This cover closes the left track's gear case on a window cleaning robot and holds the motor down. 50,000 a year.

Datum: worm wheel's pin on the joint face; X toward the motor, Y up, Z away from the shell.

- Wheel: 31 mm across, Z ±2. Its brass pinion ends at Z 2.5; the 3 mm pin at Z 4.9.
- Shell's case: inside radius 16.1 round the pin, 12.9 round (−14.8, −4.8).
- Worm in the joint face at Y 18: 7 mm across, X ±5, tip at −13.5. Its 7 x 3 mm bearing lies from X −9 to −12; thrust 26 N either way.
- Motor on the same axis, X 16.7 to 47.2: 24.2 mm round, flats at Z ±9.15, 6.2 mm end bosses, terminals at the far end.
- 2.9 mm screws at (−31.3, −4.8), (−21.3, 9.9), (11, 25.6), (52, 8.2).
- Floor at Y −19.8; its rib, Z 6.3 to 7.7, rises to Y −12.8. Wires pass at Z 14.

Greased inside.

One piece has to cover the wheel, clamp the motor and hold the worm's bearing. The joint face runs through the worm's axis, so the seats of worm and motor are open halves and draw straight out of the mould. I mould it in ABS with 1.7 mm walls and use a grease that is safe for it. At the foot the wall is cut flat to stay 1.2 mm off the floor, and thins to 0.9 mm; no seat bears on it there.

Over the wheel the cover is only 5.8 mm high, which leaves 4.1 mm inside. Over the motor it rises to 10.85 mm and follows the flats, so the can can't turn.

The bearing's half seat has a 0.6 mm shoulder on each side. With the shell's half that gives about 12 mm² to carry 26 N, or 2 MPa. Half-round seats take the motor's end bosses, and a slot lets the terminals out.

A boss holds the pin's end in a 3.05 mm bore. Its face stands 0.15 mm off the pinion, which sets the float on this side. Four 6.6 mm screw bosses with 3.2 mm holes close the case.

The part in build123d (millimetres):

```python
"""Left gear cover, drawn as the right one and mirrored at the end.

The origin is the track's middle at the height of its axles: the wheel's pin is at (-12.7, 4.8) and the finished joint face at Z 24.5.
"""

import functools
import math
from build123d import *

WALL = 2
DRAFT = 1
BOSS_D = 6.6
CLEAR_D = 3.2
PAD_T = 8
TAPE_T = 1
PLATE_Z = PAD_T + TAPE_T
TRAY_TOP = PLATE_Z + WALL
GASKET_GAP = 1
AXLE_Z = 26
BELT_PITCH = 5
SPAN_TEETH = 11
BELT_PULL = 0.1  # the axles stand so much wider than the belt's own centres, which keeps it taut
AXLE_X = (SPAN_TEETH * BELT_PITCH + BELT_PULL) / 2
HOOD_FOOT = TRAY_TOP + GASKET_GAP - AXLE_Z
SPUR_M = 0.6
PINION_TEETH = 12
GEAR_TEETH = 40
WORM_M = 0.5
WORM_WHEEL_TEETH = 60
WORM_PITCH_D = 6
SPUR_CENTRES, GEAR_ANGLE = SPUR_M * (PINION_TEETH + GEAR_TEETH) / 2, 18
GEAR_PIN_AT = (-AXLE_X + SPUR_CENTRES * math.cos(math.radians(GEAR_ANGLE)), SPUR_CENTRES * math.sin(math.radians(GEAR_ANGLE)))
MOTOR_Y = GEAR_PIN_AT[1] + (WORM_M * WORM_WHEEL_TEETH + WORM_PITCH_D) / 2
GEAR_Z = -13.9
CASE_Z = -24.5
CASE_WALL = 1.7
GEAR_COVER_H = 5.8
PINION_ENDS = (-27, GEAR_Z)
GEAR_FLOAT = 0.15
MOTOR_X = 4
MOTOR_D = 24.2
MOTOR_FLATS = 18.3
MOTOR_LONG = 30.5
MOTOR_BOSS_D = 6.2
WORM_HALF = 5
WORM_SHOULDER = 9
WORM_TIP = 13.5
WORM_BEARING = (3, 7, 3)
GEAR_COVER_SCREWS = [(-44, 0), (-34, 14.7), (-1.7, 30.4), (39.3, 13)]
UP = (0, 0, 1)


def level(z):
    return Plane.XY.offset(z)


def drafted(amount, angle=DRAFT, mode=Mode.ADD, normal=UP):
    """Extrudes the open sketch, with its sides leaning in by the draft."""
    way = Vector(normal) * math.copysign(1, amount)
    for solid in extrude(amount=amount, mode=Mode.PRIVATE).solids():
        start = solid.faces().sort_by(Axis((0, 0, 0), way))[0].center()
        sides = [face for face in solid.faces() if abs(face.normal_at().dot(way)) < 0.5]
        add(solid.draft(sides, Plane(start, z_dir=way), angle), mode=mode)


def posts(points, d, root, tip, angle=DRAFT, mode=Mode.ADD):
    """Round bosses or wells, d across at the tip and drafted from the root."""
    high = abs(tip - root)
    planes = [Plane((x, y, root), z_dir=(0, 0, tip - root)) for x, y in points]
    add([Solid.make_cone(d / 2 + high * math.tan(math.radians(angle)), d / 2, high, plane) for plane in planes], mode=mode)


def holes(points, d, mouth, end, lead_in=0.0):
    """Straight holes from mouth to end, with a lead-in chamfer."""
    planes = [Plane((x, y, mouth), z_dir=(0, 0, end - mouth)) for x, y in points]
    add([Solid.make_cylinder(d / 2, abs(end - mouth), plane) for plane in planes], mode=Mode.SUBTRACT)
    if lead_in:
        add([Solid.make_cone(d / 2 + lead_in, d / 2, lead_in, plane) for plane in planes], mode=Mode.SUBTRACT)


def span(x0, x1, y0, y1, radius=0.0, mode=Mode.ADD):
    """A rectangle between its edges, in the open sketch."""
    with Locations(((x0 + x1) / 2, (y0 + y1) / 2)):
        if radius:
            RectangleRounded(abs(x1 - x0), abs(y1 - y0), radius, mode=mode)
        else:
            Rectangle(abs(x1 - x0), abs(y1 - y0), mode=mode)


def outline(*points, mode=Mode.ADD):
    """A polygon in the open sketch, drawn either way round."""
    area = sum(a[0] * b[1] - a[1] * b[0] for a, b in zip(points, points[1:] + points[:1]))
    Polygon(*(points if area > 0 else points[::-1]), align=None, mode=mode)


def turned(*points):
    """The solid of a profile of (radius, z) turned about Z."""
    with BuildPart() as part:
        with BuildSketch(Plane.XZ):
            outline(*points)
        revolve(axis=Axis.Z)
    return part.part


def gear_room(grow=0.0):
    """The outline round both wheels and the worm; grown, it takes in the worm's bearing too."""
    with BuildSketch() as sketch:
        with Locations((-AXLE_X, 0)):
            Circle(12.9 + grow)
        with Locations(GEAR_PIN_AT):
            Circle(16.1 + grow)
        span(GEAR_PIN_AT[0] - WORM_HALF - 0.3 - grow, MOTOR_X - CASE_WALL + grow, GEAR_PIN_AT[1] + 5, MOTOR_Y + 4.2 + grow, 1 + grow)
        if grow:
            span(GEAR_PIN_AT[0] - WORM_TIP - 0.5 - grow, GEAR_PIN_AT[0], MOTOR_Y - WORM_BEARING[1] / 2 - grow, MOTOR_Y + WORM_BEARING[1] / 2 + grow, 2.5)
            span(-50, 0, HOOD_FOOT + 0.2, HOOD_FOOT - 5, mode=Mode.SUBTRACT)
    return sketch.sketch


def motor_room(grow=0.0):
    span(MOTOR_X - 0.15 - grow, MOTOR_X + MOTOR_LONG + 0.15 + grow, MOTOR_Y - MOTOR_D / 2 - 0.15 - grow, MOTOR_Y + MOTOR_D / 2 + 0.15 + grow, 0.3 + grow)


def motor_section(grow=0.0):
    with BuildSketch() as sketch:
        Circle(MOTOR_D / 2 + grow)
        Rectangle(2 * MOTOR_D, MOTOR_FLATS + 2 * grow, mode=Mode.INTERSECT)
    return sketch.sketch


def motor_plane(x):
    return Plane((x, MOTOR_Y, CASE_Z), x_dir=(0, 1, 0), z_dir=(1, 0, 0))


def worm_place():
    return motor_plane(GEAR_PIN_AT[0]).location


def worm_bearing_seat():
    """Shell and cover close on the outer ring, and shoulders hold it both ways."""
    r, way, front, back = WORM_BEARING[1] / 2, WORM_BEARING[1] / 2 - 0.6, -WORM_SHOULDER + 0.02, -WORM_SHOULDER - WORM_BEARING[2] - 0.02
    return worm_place() * turned((0, -WORM_HALF), (way, -WORM_HALF), (way, front), (r, front), (r, back), (way, back), (way, -WORM_TIP - 0.5), (0, -WORM_TIP - 0.5))


def motor_ways():
    """Round seats for the motor's two bosses, and a slot for its terminals."""
    with BuildPart() as part:
        with BuildSketch(motor_plane(MOTOR_X - 2.2)):
            Circle(MOTOR_BOSS_D / 2 + 0.05)
        extrude(amount=2.6)
        with BuildSketch(motor_plane(MOTOR_X + MOTOR_LONG - 0.5)):
            Circle(MOTOR_BOSS_D / 2 + 0.05)
            SlotOverall(12, 3)
        extrude(amount=2.6)
    return part.part


@functools.cache
def make_right_gear_cover():
    top = CASE_Z - GEAR_COVER_H
    with BuildPart(mode=Mode.PRIVATE) as hood:
        with BuildSketch(level(CASE_Z)):
            motor_room(CASE_WALL)
        drafted(-MOTOR_D)
        with BuildSketch(motor_plane(0)):
            add(motor_section(CASE_WALL))
        extrude(amount=50, mode=Mode.INTERSECT)
    with BuildPart(mode=Mode.PRIVATE) as cradle:
        with BuildSketch(level(CASE_Z)):
            motor_room()
        drafted(-MOTOR_D, 0.6)
        with BuildSketch(motor_plane(0)):
            add(motor_section())
        extrude(amount=50, mode=Mode.INTERSECT)
    with BuildPart() as part:
        with BuildSketch(level(CASE_Z)):
            add(gear_room(CASE_WALL))
        drafted(-GEAR_COVER_H)
        add(hood.part)
        posts(GEAR_COVER_SCREWS, BOSS_D, CASE_Z, top)
        with BuildSketch(level(CASE_Z)):
            add(gear_room())
        drafted(CASE_WALL - GEAR_COVER_H, mode=Mode.SUBTRACT)
        add(cradle.part, mode=Mode.SUBTRACT)
        add([motor_ways(), worm_bearing_seat()], mode=Mode.SUBTRACT)
        posts(GEAR_COVER_SCREWS, CLEAR_D, CASE_Z, top, mode=Mode.SUBTRACT)
        posts([GEAR_PIN_AT], 6, top + CASE_WALL, PINION_ENDS[0] - GEAR_FLOAT)
        holes([GEAR_PIN_AT], 3.05, PINION_ENDS[0] - GEAR_FLOAT, top + 0.8, 0.3)
    return part.part


with BuildPart() as part:
    add(make_right_gear_cover())
    mirror(about=Plane.XY, mode=Mode.REPLACE)

result = part.part
```
